A folded steel front holds 48 couplers in a patch panel, but only at their noses. This part closes its back, ties its flanges together and guides the couplers a second time. Positions count from the panel's middle, seen from the front.

- The flanges are 449 mm long, 1.5 thick and 40.6 apart inside, and end 11 behind the panel's face. Each has a notch at both ends, 4.1 long, open outward and 1.5 deep from its rear edge.
- Couplers: 24 columns at 17.8 pitch, 14.9 wide, from 3.7 to 20.1 above and below the middle.
- A latch 5 wide hangs 2.0 from each coupler's inner side, centred 3.1 to the right in the upper row and to the left in the lower.
- A rail at mid-height has tabs 2.5 by 1.5 at 0, ±89 and ±178.
- M3 clinch studs stand at ±218.9, at heights −11, 2 and 10.5. Those at 2 are pulled with 135 N.
- It carries earth current.
- 12,000 a year.

Everything here can lie in one plane, so the part is a flat blank of 1.5 mm DC01 steel from a progressive die. It is laser welded to the flanges and nickel plated with them, which gives an unbroken earth path.

The coupler windows are 15.2 wide and open toward the flanges. What remains between them is a row of teeth 2.6 wide, and each tooth reaches a flange and can be welded there. From each window a notch 5.5 wide reaches in to 1.6 from the middle, 0.1 clear of the latch. The notches lie on opposite sides in the two rows, so the strip between them stays at least 5.3 high.

Corner tabs 4 wide drop into the flanges' notches and locate the plate without a gauge. Five slots, with 0.1 of play all round, do the same for the rail. The ends stay solid, which leaves each stud 5.6 mm from the plate's side edge.

The part in FreeCAD (millimetres):

```python
"""Retaining plate. Its teeth tie the flanges together and guide each coupler a second time; its ends carry the studs."""

import FreeCAD as App
import Part
from FreeCAD import Vector

PANEL_H = 43.6
SHEET = 1.5
FLANGE_W, FLANGE_D = 449, 11
COLUMNS, PITCH = 24, 17.8
WINDOW_W = 15.2
SILL_Z = 3.7
PUNCH_R = 0.6
SLOT_R = 0.4
CORNER_TAB, NOTCH_Z = 4, 1.6
RAIL_TABS, RAIL_TAB_W, TAB_PLAY = 5, 2.5, 0.1
STUD_X = 218.9
STUD_D = 3
BAR_STUD_Z = (-11, 2)
EARTH_STUD_Z = 10.5
LATCH_X = 3.1
LATCH_W = 5
SIDE_PLAY = 0.25
NOTCH_W = LATCH_W + 2 * SIDE_PLAY
RAIL_TAB_X = [(n - (RAIL_TABS - 1) / 2) * RAIL_TABS * PITCH for n in range(RAIL_TABS)]
STUDS = [(side * STUD_X, z) for z in (*BAR_STUD_Z, EARTH_STUD_Z) for side in (-1, 1)]


def blank(width, height, x=0, z=0):
    """A rectangle of sheet, centred on (x, z)."""
    corner = Vector(x - width / 2, FLANGE_D - SHEET, z - height / 2)
    return Part.makeBox(width, SHEET, height, corner)


def band(width, low, high, radius, x=0):
    """A rounded punch, one sheet deep, between two heights."""
    punch = blank(width, high - low, x, (low + high) / 2)
    corners = [e for e in punch.Edges if e.BoundBox.YLength > SHEET / 2]
    return punch.makeFillet(radius, corners)


window = band(WINDOW_W, SILL_Z, PANEL_H, PUNCH_R).fuse(
    band(NOTCH_W, NOTCH_Z, 2 * SILL_Z, SLOT_R, x=LATCH_X)
).removeSplitter()
windows = [
    window.translated(Vector((n - (COLUMNS - 1) / 2) * PITCH, 0, 0))
    for n in range(COLUMNS)
]
lower_windows = [w.rotated(Vector(0, 0, 0), Vector(0, 1, 0), 180) for w in windows]

slot_h = SHEET + 2 * TAB_PLAY
rail_slot = band(RAIL_TAB_W + 2 * TAB_PLAY, -slot_h / 2, slot_h / 2, 3 * TAB_PLAY)
rail_slots = [rail_slot.translated(Vector(x, 0, 0)) for x in RAIL_TAB_X]

corner_tabs = [
    blank(CORNER_TAB, PANEL_H, x=side * (FLANGE_W - CORNER_TAB) / 2) for side in (-1, 1)
]
stud_holes = [
    Part.makeCylinder(STUD_D / 2, SHEET, Vector(x, FLANGE_D - SHEET, z), Vector(0, 1, 0))
    for x, z in STUDS
]

plate = (
    blank(FLANGE_W, PANEL_H - 2 * SHEET)
    .multiFuse(corner_tabs)
    .cut(windows)
    .cut(lower_windows)
    .cut(rail_slots)
    .cut(stud_holes)
    .removeSplitter()
)

result = plate
Part.show(result)
```
